A rubber track on a small carrier is tensioned by an M16 screw that pushes the front wheel forward, and this part gives the screw its abutment inside the track frame. The screw turns in an M16 nut welded to the part's front face, and a lock nut sits behind. Taking the screw's axis as datum, the hull's side lies 105 mm inward, the frame's outer wall 91 mm outward and the underside of its top 43 mm up; the hull's floor is level with 95 mm down, the outer wall ends 93 mm down, and the moving track's guide horns pass 99 mm down, within 29 mm of the axis to either side. The screw thrusts with 3 kN while tensioning, the part must also help to carry the frame's bending moment into the hull's floor, and 80 a year are needed for work in mud.

One flat plate across the frame does both jobs, laser cut from 8 mm S355 and welded to both walls and the top.

The thickness comes from the screw. Taken as a strip 74 mm high, held only at its ends, the plate sees 3 kN x 49 mm / 603 mm³ = 243 MPa beside the hole. At 4 mm it would be four times that. The weld along the top lowers the real figure. The hole is 17.5 mm, clearance for M16.

A plate cut straight across at floor level would pass only 4 mm above the horns, too little for a flexing track with mud on it. So the lower edge arches up to 31 mm below the axis and leaves two legs with 15 mm feet. The inner foot ends level with the hull's floor, so the frame's moment reaches the floor instead of bending the thin side. The arch's corners have 10 mm radii, and the upper outer corner is cut off to clear the frame's bend.

The part in FreeCAD (millimetres):

```python
"""Bulkhead."""

import FreeCAD as App
import Part
from FreeCAD import Vector

CLEAR = {3: 3.4, 4: 4.5, 6: 6.6, 8: 9, 10: 11, 16: 17.5}  # clearance holes
HULL_W = 400
HULL_T = 3
HULL_Z0 = 58
HULL_X = HULL_W / 2
FLOOR_Z = HULL_Z0 + HULL_T
TRACK_X, WHEEL_Z = 305, 156
FRAME_X = 400
FRAME_Z0 = 63
FRAME_Z1 = 203
FRAME_T = 4
FRAME_IN, FRAME_UNDER = FRAME_X - FRAME_T, FRAME_Z1 - FRAME_T
WEB_Z0 = 125
BULKHEAD_T = 8
WEB_ARCH, WEB_ARCH_R, WEB_FOOT = 120, 10, 15  # the plate arches over the track's horns, on two legs


def frame_web(t):
    """A plate across a track frame, about the tension screw's axis, x outward and z up. Its legs lead the frame's moment from the outer wall into the hull's floor."""
    x0, x1, z0, z1, corner = HULL_X - TRACK_X, FRAME_IN - TRACK_X, WEB_Z0 - WHEEL_Z, FRAME_UNDER - WHEEL_Z, FRAME_T + 2
    inner, outer = FLOOR_Z - WHEEL_Z, FRAME_Z0 + FRAME_T - WHEEL_Z
    legs = [(x0, inner), (x0 + WEB_FOOT, inner), (-WEB_ARCH / 2, z0), (WEB_ARCH / 2, z0), (x1 - WEB_FOOT, outer), (x1, outer)]
    points = legs + [(x1, z1 - corner), (x1 - corner, z1), (x0, z1)]
    outline = Part.makePolygon([Vector(x, -t / 2, z) for x, z in points + points[:1]])
    web = Part.Face(outline).extrude(Vector(0, t, 0))
    arch = [e for e in web.Edges if abs(e.CenterOfMass.y) < 0.01 and abs(e.CenterOfMass.z - z0) < 1]
    return web.makeFillet(WEB_ARCH_R, arch)


hole = Part.makeCylinder(CLEAR[16] / 2, BULKHEAD_T + 2, Vector(0, -BULKHEAD_T / 2 - 1, 0), Vector(0, 1, 0))
bulkhead = frame_web(BULKHEAD_T).cut(hole)

result = bulkhead
Part.show(result)
```
